- Carries one guide roller of a measuring machine and sets its play against a ground track, then stays locked.
- Datum: the roller's outer face, measured outward along the pin.
- Roller: bearing 6200, bore 10, width 9, lying from −9 to 0. Only its inner ring, 16.4 across, may be touched.
- Housing: a reamed 14 bore that begins 5 to 17 out, depending on the place, and ends at 54 in a counterbore of 18.
- An M6 set screw bears on the pin's side, 39 to 43 out.
- Setting range at least 1.2 mm in all, made from outside with a screwdriver, in steps a hand can hold to 0.02.
- Load: 1.1 kN across the roller.
- 400 a year.

If the roller's seat stands off the body's centre, turning the pin moves the roller. An offset of 0.75 gives 1.5 of range, and one degree moves it by 0.013 at most, which a hand can set. The body is 13.97, so it turns in its 14 bore; the seat is 10.01 and grips the bearing. The body's end makes the shoulder, and even on the offset side it stays inside the inner ring.

The worst place leaves 17 of the body free. There the lever is 21.5, and 1,100 × 21.5 / 267 = 89 MPa, easy for C45. A 17 head, 3 thick, rests on the counterbore's floor and has a 2 mm slot. The pin is turned from bar, the seat is turned off centre in soft jaws, and both diameters are ground, since their fits decide play and grip.

The part in FreeCAD (millimetres):

```python
"""Eccentric pin."""

import FreeCAD as App
import Part
from FreeCAD import Vector

ROLLER_BORE = 10
ROLLER_W = 9
PIN_D, PIN_L, PIN_HEAD, PIN_HEAD_H, ECCENTRIC = 14, 54, 17, 3, 0.75
PIN_SLOT_W, PIN_SLOT_D = 2, 2
PRESS, PIN_PRESS, SLIP = 0.02, 0.04, 0.03


def turned(profile):
    """A piece of the profile (radius, z), turned about z."""
    points = [Vector(r, 0, z) for r, z in profile]
    face = Part.Face(Part.makePolygon(points + points[:1]))
    return face.revolve(Vector(0, 0, 0), Vector(0, 0, 1), 360)


def pin_profile(body, seat):
    top = PIN_L + PIN_HEAD_H
    return [(0, -ROLLER_W), (seat / 2 - 0.5, -ROLLER_W), (seat / 2, 0.5 - ROLLER_W), (seat / 2, 0), (body / 2 - 0.5, 0), (body / 2, 0.5), (body / 2, PIN_L),
            (PIN_HEAD / 2, PIN_L), (PIN_HEAD / 2, top - 0.5), (PIN_HEAD / 2 - 0.5, top), (0, top)]


ROLLER_PIN_PROFILE = pin_profile(PIN_D + PIN_PRESS, ROLLER_BORE + PRESS / 2)
ECCENTRIC_PROFILE = [(0, 0)] + pin_profile(PIN_D - SLIP, ROLLER_BORE)[4:]
ECCENTRIC_SEAT = ROLLER_PIN_PROFILE[:4] + [(0, 0)]

pin = turned(ECCENTRIC_PROFILE)
seat = turned(ECCENTRIC_SEAT).translated(Vector(ECCENTRIC, 0, 0))
pin = pin.fuse(seat).removeSplitter()

# the slot runs out past the head on both sides
slot = Part.makeBox(2 * PIN_HEAD, PIN_SLOT_W, PIN_SLOT_D + 1,
                    Vector(-PIN_HEAD, -PIN_SLOT_W / 2, PIN_L + PIN_HEAD_H - PIN_SLOT_D))
pin = pin.cut(slot)

result = pin
Part.show(result)
```
